On a river survey boat this part carries an instrument case and, ahead of it, a transducer clamp: 30 N in all. Take the midpoint between the two rear hull screws as datum. Those 1/4-20 screws sit 51 mm to each side and locate the part; a second pair sits 264 mm forward, and that distance changes by 1.4 mm with heat. Both pairs pass through crossbars 25.4 mm wide, on which the part lies. The case bolts on with 1/4-20 screws at 91 mm each side, either 39 and 131 mm forward or 92 mm further aft, where it covers the rear screws. The clamp hangs from three 8-32 screws on a 24.6 mm radius about a point 430 mm forward, at 108°, 180° and 252° from the bow; its 38.3 mm bore must stay open above. Handles limit the width to 240 mm. 150 a year.

A flat sheet does the whole job, so I laser-cut it from 5 mm aluminium, countersink it and anodise it. It is 208 mm wide over the case and narrows to the clamp.

The rear holes are countersunk. Flat heads centre the plate, and the case can sit over them in its aft position. These countersinks are drawn out 1 mm sideways for scatter in the hull. The front holes are slots 10 mm long, which let the hull grow.

Three windows take out about 0.7 kg and leave side rails 30 mm wide. Ahead of the front bar two such arms run to the clamp. Even if all 30 N hung there, 153 mm out, the arms would see only about 20 MPa.

The nose ends in an open notch of 39 mm, a little more than the clamp's bore. The three clamp screws all lie on its aft side, and their heads are sunk.

The model, in CadQuery:

```python
"""Instrument plate. x runs forward from the boat's transom, y to port and z up from the plate's underside; the midpoint between the rear hull screws is at x = 366, y = 0."""

import math
import cadquery as cq

QUARTER = (6.35, 1.27)  # 1/4-20 UNC
QUARTER_HOLE = 7.2
NO_8_HOLE = 4.5
HULL_SLOT = 10  # takes up the hulls' shrinkage and their growth in the sun
SINK_FLOAT = 1  # each rear countersink of the plate is drawn out so far athwartships, for the same reason
SINK_ANGLE, QUARTER_SINK, NO_8_SINK = 82, 12.9, 8.4  # ASME B18.3 flat heads
REAR_X, BAR_PITCH, INSERT_Y = 366, 264, 51
FRONT_X = REAR_X + BAR_PITCH
WELL_X = 796
BAR_W = 25.4
PLATE_T, PLATE_AFT, PLATE_Y, PLATE_SHOULDER, PLATE_R = 5, 290, 104, 644, 6
WINDOW_Y, SLOT_X, NOSE_WINDOW_X, NOSE_WINDOW_Y = 74, (317, 353), 757, 17
NOSE_Y, NOTCH_D = 29, 39
CASE_X, CASE_BOLT_X, CASE_BOLT_Y = 451, 46, 91
CASE_HOLES = [(CASE_X + k * CASE_BOLT_X, side * CASE_BOLT_Y) for k in (-3, -1, 1) for side in (-1, 1)]
MOUNT_R = 24.6
MOUNT_ANGLES = (108, 180, 252)


def polar(radius, angles):
    return [(radius * math.cos(math.radians(a)), radius * math.sin(math.radians(a))) for a in angles]


MOUNT_HOLES = [(WELL_X + x, y) for x, y in polar(MOUNT_R, MOUNT_ANGLES)]
REAR_HOLES = [(REAR_X, side * INSERT_Y) for side in (-1, 1)]
FRONT_HOLES = [(FRONT_X, side * INSERT_Y) for side in (-1, 1)]


def plate_blank():
    half = [(PLATE_AFT, PLATE_Y), (PLATE_SHOULDER, PLATE_Y), (WELL_X - 1.5, NOSE_Y)]
    notch = cq.Workplane("XY").center(WELL_X, 0).circle(NOTCH_D / 2).extrude(PLATE_T)
    blank = (
        cq.Workplane("XY")
        .polyline([(x, -y) for x, y in half] + half[::-1])
        .close()
        .extrude(PLATE_T)
        .edges("|Z")
        .fillet(PLATE_R)
        .cut(notch)
        .edges(cq.selectors.BoxSelector((WELL_X - 2, -NOTCH_D / 2, 0), (WELL_X - 1, NOTCH_D / 2, PLATE_T)))
        .fillet(2)
    )
    for x0, x1, y1 in ((*SLOT_X, WINDOW_Y), (REAR_X + BAR_W / 2, FRONT_X - BAR_W / 2, WINDOW_Y), (FRONT_X + BAR_W / 2, NOSE_WINDOW_X, NOSE_WINDOW_Y)):
        window = (
            cq.Workplane("XY")
            .polyline([(x0, -WINDOW_Y), (x1, -y1), (x1, y1), (x0, WINDOW_Y)])
            .close()
            .extrude(PLATE_T)
            .edges("|Z")
            .fillet(PLATE_R)
        )
        blank = blank.cut(window)
    return blank


def sink_depth(d, across, angle=SINK_ANGLE):
    return (across - d) / 2 / math.tan(math.radians(angle / 2))


top = cq.Workplane("XY", origin=(0, 0, PLATE_T))
result = (
    plate_blank()
    .copyWorkplane(top)
    .pushPoints(CASE_HOLES)
    .hole(QUARTER_HOLE)
    .pushPoints(FRONT_HOLES)
    .slot2D(HULL_SLOT, QUARTER_HOLE)
    .cutThruAll()
    .pushPoints(REAR_HOLES)
    .slot2D(SINK_FLOAT + QUARTER_HOLE, QUARTER_HOLE, 90)
    .cutThruAll()
    .pushPoints(REAR_HOLES)
    .slot2D(SINK_FLOAT + QUARTER_SINK, QUARTER_SINK, 90)
    .cutBlind(-sink_depth(QUARTER[0], QUARTER_SINK), taper=SINK_ANGLE / 2)
    .pushPoints(MOUNT_HOLES)
    .cskHole(NO_8_HOLE, NO_8_SINK, SINK_ANGLE)
)
```
